Where the mains cord leaves a portable motor it must not kink. This piece protects it.

The cord is round, 8 mm across and rubber covered, and should not be bent tighter than 24 mm radius. It leaves at right angles through a 14 mm hole in a 3 mm plastic end wall. Take the wall's inner face as datum, outward positive. The cord needs protection for at least 40 mm outside the wall.

A separate clamp inside takes the pull on the cord, so the guard only has to stay in its hole while the cord is swung about. It is fitted from inside, before the cord is clamped. Sun, cold, slurry and cement dust are normal. We build 8,000 motors a year.

A guard that spreads the bend has to be soft and get softer toward its tip. This one is EPDM rubber, which stands sun and cold, moulded round a core pin for the cord.

It reaches 44 mm beyond the wall, or 5.5 cord diameters. The outside tapers from 16 mm at the wall to 11 mm at the tip, where only 1.5 mm of rubber surrounds the 8 mm bore. The cord therefore starts to bend gently at the tip instead of sharply at the wall.

A groove as wide as the wall holds the guard. Its neck is 14.4 mm, a slight squeeze in the 14 mm hole. On the inside a 19 mm flange, 2.5 mm thick, stops it from being pulled out. The 16 mm shoulder outside is small enough to be pressed through the hole from within, and then springs out behind the wall.

CAD program (FreeCAD, mm):

```python
"""Cord guard."""

import FreeCAD as App
import Part
from FreeCAD import Vector

WALL = 3
GUARD_D = 14
CORD_D = 8
GUARD_END = WALL + 5.5 * CORD_D


def turned(*profile):
    """A round body about z through (diameter, z) points."""
    points = [Vector(d / 2, 0, z) for d, z in profile]
    face = Part.Face(Part.makePolygon(points + points[:1]))
    return face.revolve(Vector(0, 0, 0), Vector(0, 0, 1), 360)


result = turned((CORD_D, -2.5), (GUARD_D + 5, -2.5), (GUARD_D + 5, 0), (GUARD_D + 0.4, 0), (GUARD_D + 0.4, WALL),
                (GUARD_D + 2, WALL), (CORD_D + 3, GUARD_END), (CORD_D, GUARD_END))
Part.show(result)
```
